Three equal gears link the sun and the fixed ring of a 6:1 planetary stage in a robot joint that reverses often.

- Sun: 19 teeth; ring: 95 teeth; both module 0.5, 20° pressure angle. The planet's axis is 14.25 mm from theirs.
- Play of 0.04 mm in each mesh; the mating gear's thinning gives half of it.
- It turns on a needle cage 4 × 7 × 7 mm on a 4 mm pin, with no ring of its own round the needles. Running play 0.02 mm.
- Carrier faces are 8 mm apart, with a 0.4 mm bronze washer, 9 mm across, on each side.
- Peak load: 234 N at each mesh, 468 N on the needles.
- Speed on the pin: up to 975 rpm, greased.
- 4,500 a year.

With the sun at 19 teeth, a centre distance of 14.25 mm leaves 38 teeth for this gear. It is 7 mm wide, as long as the needle cage, and the washers then leave 0.2 mm of end play.

The needles roll directly in the bore, so the bore must be as hard as a bearing ring. That calls for case-hardening steel, 16MnCr5: turned from bar, hobbed, hardened, then ground in the 7.02 mm bore and on both faces.

The case is only 0.15 mm deep. The teeth are 0.36 mm thick at their tips, and cases of 0.18 mm from both flanks would meet there and leave them brittle. Each tooth is thinned by 0.02 mm for its share of the play.

The bore's edges have 0.2 mm chamfers. The body stays solid, with 5.4 mm between bore and tooth roots.

The part in CadQuery (millimetres):

```python
"""Planet."""

from math import acos, cos, degrees, pi, radians, sin, tan
import cadquery as cq

EDGE = 0.2
MODULE, PRESSURE_ANGLE, BACKLASH, ROOT_FROM = 0.5, 20, 0.02, 0.9
PLANET_TEETH = 38
PLANET_W = 7
CAGE_D = 7
NEEDLE_PLAY = 0.02
PLANET_BORE = CAGE_D + NEEDLE_PLAY


def polar(radius, angle):
    return radius * cos(radians(angle)), radius * sin(radians(angle))


def spaced(count, start=0):
    return [start + k * 360 / count for k in range(count)]


def flank(teeth, radius, thinner):
    """Angle from the middle of a tooth to its involute flank at that radius."""
    pitch_r, alpha = MODULE * teeth / 2, radians(PRESSURE_ANGLE)
    beta = acos(min(1, pitch_r * cos(alpha) / radius))
    return degrees((pi * MODULE / 2 - thinner) / (2 * pitch_r) + tan(alpha) - alpha - tan(beta) + beta)


def gear_outline(teeth, thinner, above=1, below=1.25):
    """Spur gear with a tooth on +x; above and below the pitch circle in modules. The root is round within the tip clearance."""
    pitch_r = MODULE * teeth / 2
    root, tip = pitch_r - below * MODULE, pitch_r + above * MODULE
    foot = pitch_r - (ROOT_FROM if below > 1 else below) * MODULE
    rise = [(r, flank(teeth, r, thinner)) for r in (foot, pitch_r, tip)]
    step = 360 / teeth
    outline = cq.Workplane("XY").moveTo(*polar(foot, -rise[0][1]))
    for middle in spaced(teeth):
        up, down = ([polar(r, middle + side * a) for r, a in rise] for side in (-1, 1))
        outline = (
            outline.threePointArc(up[1], up[2])
            .threePointArc(polar(tip, middle), down[2])
            .threePointArc(down[1], down[0])
            .threePointArc(polar(root, middle + step / 2), polar(foot, middle + step - rise[0][1]))
        )
    return outline.close()


planet = (
    gear_outline(PLANET_TEETH, BACKLASH)
    .extrude(PLANET_W)
    .faces(">Z")
    .workplane(origin=(0, 0, PLANET_W))
    .hole(PLANET_BORE)
)
planet = planet.edges().filter(lambda e: abs(e.Length() - pi * PLANET_BORE) < 0.01).chamfer(EDGE)

result = planet
```
